This part holds a hub motor's stator on a fixed axle inside a robot's wheel. Zero is the end of the axle's 22 mm collar, positive outboard; beyond it the axle is 17 mm.

- Stator: 92 mm bore, from -16 to +2. Its coil ends leave 100 mm free inside.
- Rotor bearing: its inner ring, 19.9 across, begins at +3 and must be backed from the collar with 0.1 mm of float. The rotor's nose round it, 40 across, turns and also begins at +3.
- Key: 6 wide, 2.5 proud, from -11 to -1.
- Cable: leaves the axle at -6.5 through an 8 mm hole opposite the key. The hole's bush has a flange 10 across, 1 proud of the collar.
- Brake: 46 mm bore, face at +2, three M4 threads on a 64 mm circle; its lead comes from inboard.
- Encoder reader: face at -1, inboard side, two M3 screws 20 apart, with their middle 34 from the axis.
- The turning wheel comes up to -12 near the axle.

The motor's peak torque is 11 N m, and its air gap is only 0.5 mm. 160 a year.

With an air gap of 0.5 mm, stator seat and axle seat must run true to each other. So this is a turned part: stator seat and brake pilot come in one chucking, and the part is then held by that seat while the axle's bore is cut.

The shape is a rim, a web and a boss. The rim is 4 mm thick with a 3 mm lip that stops the stator and stays 1 mm inside the coil ends. The 3 mm web carries the brake outboard, centred on a 45.96 mm pilot, and the encoder reader inboard.

The 34 mm boss grips the collar over 10 mm and ends at -10, 2 mm from the turning wheel. A lip 2.9 mm thick lies between collar and bearing, which leaves the 0.1 mm of float.

At 11 N m the key pushes with 1,000 N on about 10 mm², or 100 MPa, so I choose 7075. A 12 mm slot in the boss lets the cable out, and a 7 mm hole passes the brake's lead.

The model, in OpenSCAD:

```openscad
/*
Stator hub. Its lip lies between the axle's collar and the rotor's inner bearing.

z points outboard; the brief's zero, the end of the axle's collar, is at z = 10 here.
*/

$fn = 180;

STATOR_BORE = 92;
STACK_W = -6;
AXLE_D = 17;
ROTOR_BEARING_RACE = 19.9;
ROTOR_BEARING_W = 13;
END_FLOAT = 0.1;
SEAL_BORE = 22;
WEB_W = 9;
WEB_T = 3;
AXLE_COLLAR_W = 10;  // the stator hub sits on the axle's collar, under the middle of the stack
STATOR_BOSS_W = 0;
STATOR_BOSS_D = 34;
BOSS_SLOT = 12;
BRAKE_BORE = 46;
BRAKE_PCD = 64;
BRAKE_PILOT_H = 2.5;
BRAKE_PILOT_BORE = 42;
READER_R = 34;
READER_SCREWS = 20;
KEY = 6;
KEY_ROOM = 2.8;
CLEARANCE_M4 = 4.5;
LEAD_IN = 0.5;
eps = 0.01;

// A profile (radius, z) revolved about z.
module turned(profile) {
    rotate_extrude() polygon(profile);
}

module block(x0, x1, y0, y1, z0, z1) {
    translate([x0, y0, z0]) cube([x1 - x0, y1 - y0, z1 - z0]);
}

function on_circle(diameter, count, start = 0) =
    [for (k = [0 : count - 1])
        let (a = start + 360 * k / count)
        diameter / 2 * [cos(a), sin(a)]];

// Holes through the web.
module holes(diameter, points) {
    for (p = points)
        translate([p[0], p[1], WEB_W - eps])
            cylinder(d = diameter, h = WEB_T + 2 * eps);
}

BRAKE_W = WEB_W + WEB_T;
NOSE_W = ROTOR_BEARING_W - END_FLOAT;
PILOT_W = BRAKE_W + BRAKE_PILOT_H;
BRAKE_LEAD = on_circle(BRAKE_PCD, 3)[1];
READER_AT = [for (side = [-1, 1]) [READER_R, side * READER_SCREWS / 2]];

seat = STATOR_BORE / 2 - 0.03;
bore = SEAL_BORE / 2 + 0.01;
pilot = BRAKE_BORE / 2 - 0.02;
race = ROTOR_BEARING_RACE / 2 + 0.05;
boss = STATOR_BOSS_D / 2;
lip = AXLE_D / 2 + 0.25;
recess = BRAKE_PILOT_BORE / 2;

drum = [
    [seat - 4, WEB_W],
    [seat - 4, STACK_W - 3],
    [seat + 3, STACK_W - 3],
    [seat + 3, STACK_W],
    [seat, STACK_W],
    [seat, BRAKE_W - 0.5],
    [seat - 0.5, BRAKE_W]
];
brake_pilot = [
    [pilot, BRAKE_W],
    [pilot, PILOT_W - LEAD_IN],
    [pilot - LEAD_IN, PILOT_W],
    [recess, PILOT_W],
    [recess, BRAKE_W]
];
nose = [
    [race, BRAKE_W],
    [race, NOSE_W],
    [lip, NOSE_W],
    [lip, AXLE_COLLAR_W]
];
axle_seat = [
    [bore, AXLE_COLLAR_W],
    [bore, STATOR_BOSS_W + LEAD_IN],
    [bore + LEAD_IN, STATOR_BOSS_W],
    [boss, STATOR_BOSS_W],
    [boss, WEB_W]
];

module hub() {
    difference() {
        turned(concat(drum, brake_pilot, nose, axle_seat));
        block(-KEY / 2, KEY / 2, -SEAL_BORE / 2 - KEY_ROOM, 0, STATOR_BOSS_W - eps, NOSE_W + eps);
        block(-BOSS_SLOT / 2, BOSS_SLOT / 2, 0, boss + eps, STATOR_BOSS_W - eps, WEB_W);  // for the cable and its bush
        holes(CLEARANCE_M4, on_circle(BRAKE_PCD, 3, 60));
        holes(3, READER_AT);
        holes(7, [BRAKE_LEAD]);
    }
}

hub();
```
